This is the fixed half of a flat hollow motor, 1,500 a year: it ties the stator and two 44 x 5 mm bearings to the user's bracket, and carries 2.9 N m, 1 N m of tilt and 29 W of heat. From the mounting face, the bearings span 4 to 9 and 13.5 to 18.5 mm; the stator (bore 60 mm, with a flat 29.5 mm off the axis, 135° clockwise from the terminals, seen from the output side) spans 8 to 16 mm; coil ends come down to 5.4 mm, and wires to 2.6 mm between radii 31 and 37.2 mm, but only to 3.1 mm behind the terminals; and an 87 mm rotating ring starts at 6 mm, its mouth 85.4 mm across and 1.5 mm deep. Also turning are a circlip, which sweeps 43.2 mm across from 1.3 to 2.8 mm, and the rotor's cap, which comes down to 19.3 mm, and to 17.8 mm between radii 24.5 and 30.5 mm. The bracket takes four M2.5 on 80 mm or four M3 on 55 mm, 45° off the terminals, where a 14.7 x 8.7 x 1 mm board sits 35.5 mm off the axis and 0.8 mm deep, its three leads at 33.4 mm; steel chips must stay out.

The bearings, stator and bracket must share one axis, and the heat needs a path without joints, so this is one piece of 6061-T6, turned and then milled.

- Bearing seats of 43.98 mm give a light press, and a 42.4 mm shoulder parts the outer rings. With the base at 85 °C the seats grow about 0.03 mm more than the rings and the press is gone, so retaining compound holds the rings too. Round the far seat a 48 mm neck leaves an even 2 mm wall, which keeps the thin bearing round.
- The hub is 59.96 mm across, which leaves a bond line. The stator stops on a 61.2 mm step, and a flat at 29.35 mm clocks it.
- A channel down to a 2 mm plate clears the wires. The ledge outside it is 4 mm thick, to give the M2.5 screws thread, and is pocketed in three of the four gaps between them to save mass.
- The board lies in a 15 x 9 mm pocket, whose slotted floor passes the leads.
- An 84.8 mm lip reaches 0.9 mm into the rotating ring and makes chips turn two corners. The M2.5 holes, though, run through the ledge to the magnets' side: left open, they would let chips in wherever a bracket uses the M3 holes and leaves these uncovered. So four M2.5 x 3 mm set screws go on the motor's parts list, and it is delivered with one in each hole, just below the mounting face, where the 4 mm ledge hides its whole length. Low-strength threadlocker holds them, so that whoever mounts the motor by the M2.5 holes can take them out; the bracket's own screws then close the holes.

The part in build123d (millimetres):

```python
"""Base."""

import math
from build123d import *

OUTER_D = 87
RIM_CHAMFER = 0.7
LEAD_IN = 0.3
EDGE_BREAK = 0.2
BEARING_D = 44
BEARING_W = 5
NEAR_BEARING_Z = 4
FAR_BEARING_Z = 13.5
STATOR_BORE = 60
STACK_Z = 8
KEY_FLAT, KEY_ANGLE = 29.5, -45  # a flat in the bore clocks the stack, so that its leads meet the base's slot
BAND_Z = 5.4  # the fixed band of the rim ends here
PLATE_T = 2  # under the channel for the wires
CHANNEL_ARC = 316  # the channel stops short of the board's floor
LEDGE_BORE, LEDGE_Z = 75, 4  # gives the outer holes 1.5 d of thread; screws enter 4.5 at most
SKIRT_BORE = 83.2
LIP_D, LIP_Z = 84.8, 6.9  # labyrinth lip inside the rotor ring
RECESS_D, RECESS_DEPTH, RECESS_FILLET = 49.5, 4, 0.4
SEAT_D = BEARING_D - 0.02  # middle of N6, for the 6707's outer ring
SHOULDER_BORE = 42.4
HUB_D = STATOR_BORE - 0.04  # leaves the bond line
HUB_Z = FAR_BEARING_Z
HUB_FLAT = KEY_FLAT - 0.15  # clears the stack's flat at both their limits
STEP_D = 61.2  # the stack stops on it
RELIEF_W, RELIEF_DEPTH = 1, 0.2
NECK_D, NECK_Z = 48, FAR_BEARING_Z + BEARING_W  # an even wall keeps the far bearing round
CHANNEL_R, CHANNEL_W = (LEDGE_BORE + STEP_D) / 4, (LEDGE_BORE - STEP_D) / 2
POCKET_R, POCKET_ARC, POCKET_ANGLES = (SKIRT_BORE - CHANNEL_W) / 2, 72, (0, 180, 270)  # they lighten the ledge between the screws
HOLES, HOLE_ANGLE = 4, 45
OUTER_CIRCLE, OUTER_THREAD, OUTER_SINK = 80, 2.5, 2.9  # M2.5, ISO 261; delivered with set screws in, against chips
INNER_CIRCLE, INNER_THREAD, INNER_SINK = 55, 3, 3.5  # M3, ISO 261
INNER_THREAD_DEPTH, INNER_DRILL_D, INNER_DRILL_DEPTH = 5.5, 2.5, 7
WINDOW_W, WINDOW_H, WINDOW_CORNER, WINDOW_Y = 15, 9, 1, 35.5
FLOOR_BACK_Z = 3  # the window is a pocket, whose floor backs the board under its pads
LEAD_SLOT_W, LEAD_SLOT_H = 13, 4  # in that floor: passes the phase leads, and clears the board's lands
BOARD_T = 1
BOARD_Z = 0.8  # keeps the solder below the mounting face
WINDOW_DEPTH = BOARD_Z + BOARD_T
JOINT_Y = 33.4


def corners(sketch, *points):
    return [v for v in sketch.vertices() if any(math.dist((v.X, v.Y), p) < 1e-4 for p in points)]


outer, seat, hub, recess = OUTER_D / 2, SEAT_D / 2, HUB_D / 2, RECESS_D / 2
near_stop = NEAR_BEARING_Z + BEARING_W
with BuildPart() as base:
    with BuildSketch(Plane.XZ) as section:
        Polygon((recess, 0), (outer, 0), (outer, BAND_Z), (LIP_D / 2, BAND_Z), (LIP_D / 2, LIP_Z),
                (SKIRT_BORE / 2, LIP_Z), (SKIRT_BORE / 2, LEDGE_Z), (LEDGE_BORE / 2, LEDGE_Z), (LEDGE_BORE / 2, FLOOR_BACK_Z),
                (STEP_D / 2, FLOOR_BACK_Z), (STEP_D / 2, STACK_Z),
                (hub, STACK_Z), (hub, HUB_Z), (NECK_D / 2, HUB_Z), (NECK_D / 2, NECK_Z), (seat, NECK_Z),
                (seat, FAR_BEARING_Z), (SHOULDER_BORE / 2, FAR_BEARING_Z), (SHOULDER_BORE / 2, near_stop),
                (seat, near_stop), (seat, RECESS_DEPTH), (recess, RECESS_DEPTH), align=None)
        chamfer(corners(section, (outer, 0)), RIM_CHAMFER)
        chamfer(corners(section, (recess, 0), (hub, HUB_Z), (seat, NECK_Z), (seat, RECESS_DEPTH)), LEAD_IN)
        chamfer(corners(section, (outer, BAND_Z), (NECK_D / 2, NECK_Z)), EDGE_BREAK)
        fillet(corners(section, (recess, RECESS_DEPTH)), RECESS_FILLET)
        with Locations((hub - RELIEF_DEPTH, STACK_Z)):
            Rectangle(RELIEF_DEPTH, RELIEF_W, align=Align.MIN, mode=Mode.SUBTRACT)
    revolve(axis=Axis.Z)
    with BuildSketch(Plane.XY.offset(PLATE_T)):  # channel for the wires, and pockets in the ledge
        SlotArc(CenterArc((0, 0), CHANNEL_R, -90 - CHANNEL_ARC / 2, CHANNEL_ARC, mode=Mode.PRIVATE), CHANNEL_W)
        for angle in POCKET_ANGLES:
            SlotArc(CenterArc((0, 0), POCKET_R, angle - POCKET_ARC / 2, POCKET_ARC, mode=Mode.PRIVATE), CHANNEL_W)
    extrude(amount=LEDGE_Z - PLATE_T, mode=Mode.SUBTRACT)
    with BuildSketch(Plane.XZ.rotated((0, 0, KEY_ANGLE))):  # the stack's flat, with its lead-in
        Polygon((HUB_FLAT, STACK_Z), (hub + 1, STACK_Z), (hub + 1, HUB_Z), (HUB_FLAT - LEAD_IN, HUB_Z),
                (HUB_FLAT, HUB_Z - LEAD_IN), align=None)
    extrude(amount=hub, both=True, mode=Mode.SUBTRACT)
    with BuildSketch():  # terminal window
        with Locations((0, WINDOW_Y)):
            RectangleRounded(WINDOW_W, WINDOW_H, WINDOW_CORNER)
    extrude(amount=WINDOW_DEPTH, mode=Mode.SUBTRACT)
    face = base.faces().sort_by(Axis.Z)[0]
    chamfer(face.inner_wires().sort_by(SortBy.LENGTH)[0].edges(), EDGE_BREAK)
    with BuildSketch():  # slot for the phase leads
        with Locations((0, JOINT_Y)):
            SlotOverall(LEAD_SLOT_W, LEAD_SLOT_H)
    extrude(amount=FLOOR_BACK_Z, mode=Mode.SUBTRACT)
    with Locations(Plane.XY.reverse()):  # mounting holes
        with PolarLocations(OUTER_CIRCLE / 2, HOLES, HOLE_ANGLE):
            CounterSinkHole(OUTER_THREAD / 2, OUTER_SINK / 2, LEDGE_Z, 90)
        with PolarLocations(INNER_CIRCLE / 2, HOLES, HOLE_ANGLE):
            CounterSinkHole(INNER_THREAD / 2, INNER_SINK / 2, INNER_THREAD_DEPTH, 90)
            Hole(INNER_DRILL_D / 2, INNER_DRILL_DEPTH)

result = base.part
```
